The left side of a tow tractor needs a cover that comes off by hand for service. Measured from mid-vehicle at floor level (x forward, z up, mm), neighbouring panels end at x = −352 and begin at x = 234, with their faces 16.5 outside a steel side plate; a rail passes above z = 398. The plate carries two M5 screw heads, 8.5 across and 5 high, at (−320, 384) and (189, 384), for the cover to hang on, and two magnets, 25 across and 15 high, at (−320, 100) and (−320, 340). A quarter-turn latch with an M16 body goes through the cover at (189, 205). The hall is dry, but feet and racks knock against it. 120 are needed a year.

Sheet of 1.5 mm DC01, laser-cut and folded into a shallow pan, gives a stiff cover without a frame behind it. The flanges make it 16.5 mm deep, so they stand on the side plate and the face lies flush with its neighbours. The face's back then meets the 15 mm magnets.

The face is 576 × 365 mm, from x = −348 to 228 and z = 25 to 390. This leaves 4 mm to the rear panel, 6 mm to the front one and 8 mm under the rail. The top flange's underside lies at z = 388.5, just above the screw heads' 388.25, so the door hangs on them and pulls straight off once unlatched.

The flanges stop short of the corners, so all four fold freely and need no weld. The latch has a 16.5 mm hole.

The model, in FreeCAD:

```python
"""Left door."""

import math

import FreeCAD as App
import Part
from FreeCAD import Vector

BEND_R = 1.5  # inside radius
PANEL_T, PANEL_GAP, PANEL_LOW, PANEL_TOP = 1.5, 15, 25, 390
DOOR = (-348, 228)
DOOR_LATCH = (189, 205)
LATCH_D = 16


def folded(low, high, deep, t, point):
    """Bent sheet seen edge-on: a channel from low to high, its back at y = 0 and its flanges toward -y.

    point(u, y) places the profile in space.
    """
    def line(a, b):
        return Part.makeLine(point(*a), point(*b))

    def bend(u, y, side, r):
        k = r * (1 - math.sqrt(0.5))
        return Part.Arc(point(u, y - r), point(u + side * k, y - k), point(u + side * r, y)).toShape()

    r = BEND_R
    outer = r + t
    edges = [
        line((low, -deep), (low, -outer)),
        bend(low, 0, 1, outer),
        line((low + outer, 0), (high - outer, 0)),
        bend(high, 0, -1, outer),
        line((high, -outer), (high, -deep)),
        line((high, -deep), (high - t, -deep)),
        line((high - t, -deep), (high - t, -t - r)),
        bend(high - t, -t, -1, r),
        line((high - t - r, -t), (low + t + r, -t)),
        bend(low + t, -t, 1, r),
        line((low + t, -t - r), (low + t, -deep)),
        line((low + t, -deep), (low, -deep)),
    ]
    return Part.Face(Part.Wire(edges))


def flat_part(size, t):
    """What is left of a pan's side between the bends and their corner reliefs."""
    return size - 2 * (BEND_R + t) - t


def make_door():
    """A shallow pan whose face lies at y = 0 and whose flanges stand on the side plate."""
    (x0, x1), deep = DOOR, PANEL_T + PANEL_GAP
    width = flat_part(x1 - x0, PANEL_T)
    height = flat_part(PANEL_TOP - PANEL_LOW, PANEL_T)
    x_start = (x0 + x1 - width) / 2
    z_start = (PANEL_LOW + PANEL_TOP - height) / 2

    sides = folded(x0, x1, deep, PANEL_T, lambda u, y: Vector(u, y, z_start))
    ends = folded(PANEL_LOW, PANEL_TOP, deep, PANEL_T, lambda u, y: Vector(x_start, y, u))
    panel = sides.extrude(Vector(0, 0, height)).fuse(ends.extrude(Vector(width, 0, 0))).removeSplitter()

    x, z = DOOR_LATCH
    latch = Part.makeCylinder((LATCH_D + 0.5) / 2, PANEL_T, Vector(x, -PANEL_T, z), Vector(0, 1, 0))
    return panel.cut(latch)


result = make_door()
Part.show(result)
```
